Please design the removable left-hand bearing of a heated roller. It closes the end of a swinging cast iron carrier, and comes off so that the roller can be taken out.

Datum: the roller's axis, at the carrier's end face.
- The end face is 28 mm wide and runs from 11.5 to 23 mm above the axis. An M5 thread, 6.5 mm deep, is tapped into it 16 mm above the axis. The carrier's underside, 11.5 mm up, is milled flat.
- The roller's end face is 8 mm inward, and needs 0.3 mm of end play. It has a socket 19 mm in diameter and 12 mm deep.
- A fixed arm lies 18.5 mm below the axis.

The roller turns without oil at about 150 °C and loads this end with about 70 N. The plate must not turn on its fastening. Annual quantity: 3,000.

One screw is enough if something else stops the plate turning. The plate therefore has a step that fits under the carrier's milled underside, 11.5 mm above the axis. Above the step it is a 4 mm tab against the end face, with a 5.3 mm hole for an M5 screw.

Below the step it is 11.7 mm thick, which brings its thrust face to 0.3 mm from the roller. A stud 18.8 mm in diameter and 11 mm long stands on that face, with 0.2 mm of play in the socket for dry running.

Plate and stud are one grey iron sand casting, cast on its back and fed through the stud. Stud, thrust face, step and hole are machined in one holding, so they stay true to each other; the rest is enamelled. The plate's rounded lower end is 12.5 mm below the axis, 6 mm clear of the arm.

The part in OpenSCAD (millimetres):

```openscad
// Bearing plate.

$fn = 96;

DRAFT = 1.5;
END_PLAY = 0.3;
FLUTED = 150;
LEFT_FACE = -FLUTED / 2 - END_PLAY;
STUD_D = 18.8;
STUD_LENGTH = 11;
BAR_END = -83;
BAR_WIDTH = 28;
BAR_TOP = 23;
PLATE_OUT = -87;
PLATE_SCREW_Z = 16;
PLATE_HOLE = 5.3;
PLATE_BOTTOM = -12.5;
BOTTOM_RADIUS = 12;
TOP_RADIUS = 7;
LEDGE_Z = 11.5;  // keys the plate to the carrier
eps = 0.01;

// Z runs along the stud from its thrust face, and Y is up.
back = PLATE_OUT - LEFT_FACE;
tab = BAR_END - LEFT_FACE;

// A pair of drafted corners, r at the back of the plate.
module corners(y, r) {
    for (side = [-1, 1])
        translate([side * (BAR_WIDTH / 2 - r), y, back])
            cylinder(h = -back, r1 = r, r2 = r + back * tan(DRAFT));
}

module plate() {
    hull() {
        corners(PLATE_BOTTOM + BOTTOM_RADIUS, BOTTOM_RADIUS);
        corners(BAR_TOP - TOP_RADIUS, TOP_RADIUS);
    }
}

module stud() {
    translate([0, 0, -eps])
        cylinder(h = STUD_LENGTH + eps, d = STUD_D);
}

// What a cutter clears above the ledge.
module room() {
    translate([-20, LEDGE_Z, tab])
        cube([40, 30 - LEDGE_Z, 10 - tab]);
}

difference() {
    union() {
        plate();
        stud();
    }
    room();
    translate([0, PLATE_SCREW_Z, back - eps])
        cylinder(h = tab - back + 2 * eps, d = PLATE_HOLE);
}
```
